Five conveyor rollers hang between two of these rails, and a vehicle has eight of them in four such sections: 480 a year. I'd like a single pattern for left, right, inner and outer places.

Datum is the middle of the rail's foot, on the deck. Roller shafts, 14 mm thick with M8 threads in their ends, butt against one face at 104.8 mm pitch, 33 mm up. Their button-head screws (14 mm across, 4.4 mm high) must not stand out of the other face. M6 screws come up through the deck at ±157.2 mm. A cover rests on top, 74 mm up, with M4 screws over each roller. At one end or the other, an M5 screw 66 mm up holds a bar that trays run against; it may pull with 1.5 kN. The next rail begins 544 mm further on, centre to centre. A roller end presses with up to 200 N.

Every face of this rail takes a screw, so it has to be solid. Folded sheet would need nuts in four directions. Flat bar of 6061-T6, 12 × 74 mm, reaches from the deck to the cover. It is sawn to 536 mm, which leaves 8 mm to the next rail, then drilled and tapped.

The M8 screws pass 8.4 mm holes. Their heads sink into 15 mm counterbores 5 mm deep, 0.6 mm below the face, and 7 mm of metal stays under them. That is ample for 200 N.

The 12 mm thickness leaves 3 mm on each side of the M6 threads in the foot. They are 16 mm deep and lie midway between rollers, clear of the cross holes. The M4 threads in the top are 12 mm deep and end well above the counterbores. Both ends have an M5 thread, 14 mm deep, though a rail uses one at most. With that, one pattern fits all eight places.

The part in CadQuery (millimetres):

```python
"""Lane rail. The screw heads sink into its -y face; z = 0 is its underside."""

import math
import cadquery as cq

PITCH = {3: 0.5, 4: 0.7, 5: 0.8, 6: 1.0, 8: 1.25, 10: 1.5, 12: 1.75}
SKIN = 2

BODY_TOP = 760
DECK_TUBE_H = 50
DECK_TOP = BODY_TOP + DECK_TUBE_H + SKIN
LANE_RAIL_L = 536
LANE_RAIL_T = 12
LANE_RAIL_H = 74
CHAIN_PITCH = 9.525
ROLLER_Z = 845
ROLLER_PITCH = 11 * CHAIN_PITCH
ROLLERS_X = [k * ROLLER_PITCH for k in range(-2, 3)]
RAIL_BOLTS_X = (-1.5 * ROLLER_PITCH, 1.5 * ROLLER_PITCH)
AXLE_SCREW_SINK = 5
BAR_SCREW_Z = 878


def blind_threads(points, d, depth):
    """Tapped holes, drilled three pitches deeper."""
    core, drilled = d - PITCH[d], depth + 3 * PITCH[d]
    tip = core / 2 * math.tan(math.radians(20))
    tool = (
        cq.Workplane("XZ")
        .polyline([
            (0, 0),
            (d / 2, 0),
            (d / 2, -depth),
            (core / 2, -depth),
            (core / 2, -drilled),
            (0, -drilled - tip),
        ])
        .close()
        .revolve(360, (0, 0), (0, 1))
        .val()
    )
    return points.cutEach(lambda loc: tool.moved(loc), True)


LANE_RAIL_AXLES, AXLE_HOLE, AXLE_SINK_D, RAIL_THREADS = ROLLER_Z - DECK_TOP, 8.4, 15, {4: 12, 5: 14, 6: 16}

rail = (
    cq.Workplane("XY")
    .box(LANE_RAIL_L, LANE_RAIL_T, LANE_RAIL_H, centered=(True, True, False))
    .faces("<Y")
    .workplane(origin=(0, 0, LANE_RAIL_AXLES))
    .pushPoints([(x, 0) for x in ROLLERS_X])
    .cboreHole(AXLE_HOLE, AXLE_SINK_D, AXLE_SCREW_SINK)
)

top = rail.faces(">Z").workplane(origin=(0, 0, 0)).pushPoints([(x, 0) for x in ROLLERS_X])
rail = blind_threads(top, 4, RAIL_THREADS[4])

underside = rail.faces("<Z").workplane(origin=(0, 0, 0)).pushPoints([(x, 0) for x in RAIL_BOLTS_X])
rail = blind_threads(underside, 6, RAIL_THREADS[6])

for end in (">X", "<X"):
    bar_screw = rail.faces(end).workplane(origin=(0, 0, BAR_SCREW_Z - DECK_TOP)).pushPoints([(0, 0)])
    rail = blind_threads(bar_screw, 5, RAIL_THREADS[5])

result = rail
```
